A recoil spring in a crawler's track tensioner is held compressed between a grease cylinder and a rear seat. The tie rod links the two, and grease is pumped in through it.

Positions from the cylinder's rear face, rearward positive:
- Cylinder: 28 mm bore to -22 with an O-ring, then an M24 x 2 thread to -56.
- A locking screw with a 5.5 mm dog enters from the side at -8 and reaches 2 mm into the rod.
- Rear seat: from 25 to 75, with a slot 24.5 x 40. The rod must not turn in it, and slides 25 mm rearward through it in shocks.
- Behind the seat: a 4 mm washer and a 24 mm high M24 x 2 lock nut.
- A grease fitting, M12 x 1.5 with 12 mm of thread, screws into the rear end.
- Tension: 38 kN, for years.
- 200 a year.

Steady tension in a drilled rod calls for a strong steel, so I take 42CrMo4. The rod is turned, 160 long, with a 10.5 mm hole right through for the grease.

The weakest place is the thread relief, 21 outside and 10.5 inside: 38 kN / 260 mm² = 146 MPa. The relief lets the 28 mm shank seat square at the bottom of its bore. The shank itself is 27.92, a close fit for the O-ring.

Two flats, 24 apart, run from 0 to 71. They key the rod in the seat's slot. After 25 mm of recoil their front end has just reached the seat, so the round shank never enters the slot.

The rear thread runs from 71 to 108, which takes the washer and the whole nut and leaves 5 mm over. Its end is tapped M12 x 1.5, 14 deep. A dimple 5.6 wide and 2 deep at -8 receives the dog. It must be drilled through the locking screw's hole once the rod is screwed home, as the thread decides at which angle the rod comes tight. The program shows it in line with a flat, but it may come anywhere round the shank.

CAD program (build123d, mm):

```python
"""Tie rod, along z with rearward positive. The cylinder's rear face lies at z = BARREL_END = -61."""

from math import dist
from build123d import *

RECOIL = 25
SEAT_HUB = -36
TIE_D = 28
TIE_FLATS = 24
BARREL_END = SEAT_HUB - RECOIL
STUD, NUT_THREAD, VALVE_TAP, TAIL_END = (24, 2, 30), (24, 2, 24), (12, 1.5, 14), 47  # threads: diameter, pitch, length
STUD_Z = BARREL_END - 22
GREASE_WAY = VALVE_TAP[0] - VALVE_TAP[1]
TIE_SHOULDER = 10
LOCK_DOG = (5.5, 2)
LOCK_DIMPLE = 5.6
LOCK_Z = BARREL_END - 8
TIE_R = TIE_D / 2 - 0.04
STUD_RELIEF = [(STUD[0] / 2, STUD_Z - 4), (10.5, STUD_Z - 4), (10.5, STUD_Z), (STUD[0] / 2, STUD_Z)]
TIE_ROD = [(GREASE_WAY / 2, STUD_Z - STUD[2]), (STUD[0] / 2, STUD_Z - STUD[2], 1.5), *STUD_RELIEF[:3], (TIE_R, STUD_Z, 0.6), (TIE_R, TIE_SHOULDER, 1),
           (NUT_THREAD[0] / 2, TIE_SHOULDER), (NUT_THREAD[0] / 2, TAIL_END, 1.5), (GREASE_WAY / 2, TAIL_END)]


def chamfered(profile):
    """The corners of a half section, with its chamfers worked in."""
    points = []
    for k, (r, z, *edge) in enumerate(profile):
        if not any(edge):
            points.append((r, z))
            continue
        for other in (profile[k - 1], profile[(k + 1) % len(profile)]):
            share = edge[0] / dist((r, z), other[:2])
            points.append((r + (other[0] - r) * share, z + (other[1] - z) * share))
    return points


def outline(points, plane=Plane.XY):
    with BuildSketch(plane) as sketch:
        with BuildLine():
            Polyline(points, close=True)
        make_face()
    return sketch.sketch


def half_section(profile):
    return outline(chamfered(profile), Plane.XZ)


def beyond_flats(flats, z):
    """What lies outside two flats that face +x and -x."""
    with BuildSketch(Plane.XY.offset(z)) as sketch:
        with GridLocations(2 * flats, 0, 2, 1):
            Rectangle(flats, 2 * flats)
    return sketch.sketch


with BuildPart() as rod:
    revolve(half_section(TIE_ROD), Axis.Z)
    with Locations((0, 0, TAIL_END)):
        Hole(VALVE_TAP[0] / 2, VALVE_TAP[2])
    extrude(beyond_flats(TIE_FLATS, BARREL_END), TIE_SHOULDER - BARREL_END, mode=Mode.SUBTRACT)
    with Locations(Pos(TIE_D / 2, 0, LOCK_Z) * Rot(0, 90, 0)):
        Hole(LOCK_DIMPLE / 2, LOCK_DOG[1])

result = rod.part
```
